We need 400 hubs a year for a hand-turned rod reel that spins on a fixed 20 mm axle and weighs 5.4 kg, or 160 N on bumps, centred 64 mm in front of the plane where a 13 mm felt brake pad rubs on the hub, 34 mm from the axis. Measured forward from that plane, two 20 × 42 × 12 sealed bearings lie at 3 to 15 and 61 to 73 mm, and the reel's sheet-metal front sits at 106.5 mm with six 4.5 mm holes on a 61 mm circle. A slip ring with a 44.5 mm flange hangs from that front and reaches 22.4 mm back into the hub, its lead enters from the side through an M12 × 1.5 gland 11 mm behind the front, and the slip ring's room must stay dry in rain and dirty water.

Bearings, brake face and slip ring all share one axis, so the hub is turned, in 6061 to keep the reel light.

Both bearing seats are bored in one chucking to 41.98 mm. The outer rings turn with the hub, so they need a tight fit. A shoulder with a 37 mm bore stops the rear bearing, and a circlip groove lies in front of the other. The load falls between the bearings, so neither sees more than the reel's weight.

The body is 70 mm across. At the rear it widens to an 84 mm flange, because the felt pad reaches out to 40.5 mm from the axis. At the front the bore opens to 46 mm for the slip ring's flange.

The front face has an O-ring groove, 2.6 wide and 1.5 deep, inside six M4 threads 12 mm deep. The gland gets an 18 mm flat to seal on, and 10.5 mm of wall for its thread.

CAD program (CadQuery, mm):

```python
"""Hub."""

import math
import cadquery as cq

PITCH = {1.6: 0.35, 2: 0.4, 3: 0.5, 4: 0.7, 5: 0.8, 6: 1, 8: 1.25}


def polar(radius, degrees):
    return radius * math.cos(math.radians(degrees)), radius * math.sin(math.radians(degrees))


CAGE_FACE = 132
CAGE_T = 2.5
CAGE_INSIDE = CAGE_FACE - CAGE_T
HUB_D, HUB_BACK, HUB_FLANGE_D = 70, 23, 84
HUB_L = CAGE_INSIDE - HUB_BACK
REEL_BEARING = (20, 42, 12)  # 6004-2RS
HUB_SEAT_D = REEL_BEARING[1] - 0.02  # N7: the outer rings turn
REEL_BEARINGS_Z = (26, 84)
REEL_CLIP_Z = REEL_BEARINGS_Z[1] + REEL_BEARING[2]
HUB_GROOVE_D, HUB_GROOVE_W = 44.5, 1.85  # DIN 472 42
HUB_MOUTH, HUB_SEAL, HUB_SEAL_GROOVE = 46, (49, 2), (2.6, 1.5)  # an O-ring, squeezed 25% by the cage, shuts the slip ring's room; the sealed bearings shut its other end
HUB_SEAL_R = sum(HUB_SEAL) / 2
HUB_SCREWS = [polar(30.5, a + 30) for a in range(0, 360, 60)]
HUB_TAP_DEPTH = 12
ANCHOR_H = 22
TAIL_Z = CAGE_INSIDE - ANCHOR_H / 2
HUB_GLAND_R = 33.5
HUB_GLAND_SEAT_D = 18
GLAND_THREAD = 12


def tapped(thread, depth):
    """The room of a blind thread, with the tap drill's hole and point below it."""
    core, deep = thread - PITCH[thread], depth + 1.6 * PITCH[thread]
    point = core / 2 * math.tan(math.radians(31))
    return (
        cq.Workplane("XZ")
        .polyline([(0, 0), (thread / 2, 0), (thread / 2, -depth), (core / 2, -depth), (core / 2, -deep), (0, -deep - point)])
        .close()
        .revolve(360, (0, 0, 0), (0, 1, 0))
    )


# the turned body, with its chamfers and the fillet behind the flange
hub = (
    cq.Workplane("XZ")
    .moveTo(37 / 2 + 0.5, 0)
    .lineTo(HUB_FLANGE_D / 2 - 1, 0)
    .lineTo(HUB_FLANGE_D / 2, 1)
    .lineTo(HUB_FLANGE_D / 2, 5 - 1)
    .lineTo(HUB_FLANGE_D / 2 - 1, 5)
    .lineTo(HUB_D / 2 + 2, 5)
    .tangentArcPoint((HUB_D / 2, 5 + 2), relative=False)
    .lineTo(HUB_D / 2, HUB_L - 0.5)
    .lineTo(HUB_D / 2 - 0.5, HUB_L)
    .lineTo(HUB_MOUTH / 2 + 0.3, HUB_L)
    .lineTo(HUB_MOUTH / 2, HUB_L - 0.3)
    .lineTo(HUB_MOUTH / 2, 81)
    .lineTo(HUB_SEAT_D / 2, 79)
    .lineTo(HUB_SEAT_D / 2, REEL_BEARINGS_Z[0] - HUB_BACK)
    .lineTo(37 / 2, REEL_BEARINGS_Z[0] - HUB_BACK)
    .lineTo(37 / 2, 0.5)
    .close()
    .revolve(360, (0, 0, 0), (0, 1, 0))
)

# the clip's groove
hub = hub.cut(
    cq.Workplane("XY", origin=(0, 0, REEL_CLIP_Z - HUB_BACK))
    .circle(HUB_GROOVE_D / 2)
    .circle(REEL_BEARING[0] / 2)
    .extrude(HUB_GROOVE_W)
)

# the O-ring's groove
hub = hub.cut(
    cq.Workplane("XY", origin=(0, 0, HUB_L))
    .circle(HUB_SEAL_R + HUB_SEAL_GROOVE[0] / 2)
    .circle(HUB_SEAL_R - HUB_SEAL_GROOVE[0] / 2)
    .extrude(-HUB_SEAL_GROOVE[1])
)

screw_hole = tapped(4, HUB_TAP_DEPTH)
for x, y in HUB_SCREWS:
    hub = hub.cut(screw_hole.translate((x, y, HUB_L)))

# the cable gland's seat and thread
gland = cq.Workplane("YZ", origin=(HUB_GLAND_R, 0, TAIL_Z - HUB_BACK))
hub = hub.cut(gland.circle(HUB_GLAND_SEAT_D / 2).extrude(2))
hub = hub.cut(gland.circle(GLAND_THREAD / 2).extrude(-HUB_GLAND_R / 2, combine=False))  # M12 x 1.5

result = hub
```
